Background: an upright shaft carries the drive of a small floor robot from its gearbox down to its wheels. All positions are measured up from the shaft's lower end.

Requirements:
- From 0 to 3.6 mm it carries a bevel gear with a blind bore of 2.95 mm, pressed on from below last of all.
- From 3.7 to 11 mm it runs in a nylon sleeve of 3.12 mm bore, which can turn independently.
- From 12.3 to 20.6 mm it carries a spur gear of 2.95 mm bore, pressed on from above. This gear's height must be right without a gauge.
- From 20.8 to 23.8 mm it runs in an acetal bore of 3.12 mm, open at the top.
- Between sleeve and spur gear there is room for a diameter of 6 mm.
- Torque is 14 mN m in use and 150 at stall; speed 125 rpm, greased.
- 200,000 a year.

The bores set the diameter at 3 mm, and that is ample: at stall the shear stress is 16 x 150 / (3.14 x 27) = 28 MPa, low for mild steel.

What needs design is the spur gear's stop. A collar 4.4 mm across and 0.7 thick, from 11.6 to 12.3 mm, lets the gear be pressed home against it. It stays 0.6 mm clear of the sleeve. The bevel gear needs no collar, since the shaft's end meets the floor of its bore.

Turned from 4.4 mm bar, the shaft would lose about half its metal as chips. Headed from 3 mm wire, the collar takes less than 1 mm of extra wire, and heading is quick at this volume. The shaft is 23.8 mm long and ends flush with the upper bearing, where an anvil can hold it for the last press. Both seats are knurled to carry the torque, and the ends have 0.2 mm chamfers.

The part in build123d (millimetres):

```python
"""Main shaft."""

import math
from build123d import *

DRAFT = 1.0
MAIN_SHAFT_D, MAIN_SHAFT_Z, MAIN_SHAFT_L = 3, 13.7, 23.8
COLLAR_H = 0.7
COLLAR_OUT = 0.7
MAIN_GEAR_Z = 26
ADD = Mode.ADD
CENTRE = [(0, 0)]


def lean(height, draft=DRAFT):
    return height * math.tan(math.radians(draft))


def turned(profile, at=CENTRE, mode=ADD):
    """Revolves the corners (r, z) about each upright axis."""
    with Locations(*at):
        add(Solid.revolve(Face(Wire.make_polygon([(r, 0, z) for r, z in profile])), 360, Axis.Z), mode=mode)


def rod(d, z0, z1, at=CENTRE, draft=0, mode=ADD):
    """A round boss or hole of diameter d at z0, which narrows toward z1 by its draft."""
    turned([(0, z0), (d / 2, z0), (d / 2 - lean(abs(z1 - z0), draft), z1), (0, z1)], at, mode)


MAIN_COLLAR = MAIN_GEAR_Z - COLLAR_H - MAIN_SHAFT_Z
d = MAIN_SHAFT_D
length = MAIN_SHAFT_L
collar = MAIN_COLLAR

with BuildPart() as shaft:
    rod(d, 0, length)
    chamfer(shaft.edges().filter_by(GeomType.CIRCLE), 0.2)
    if collar:
        rod(d + 2 * COLLAR_OUT, collar, collar + COLLAR_H)

result = shaft.part
```
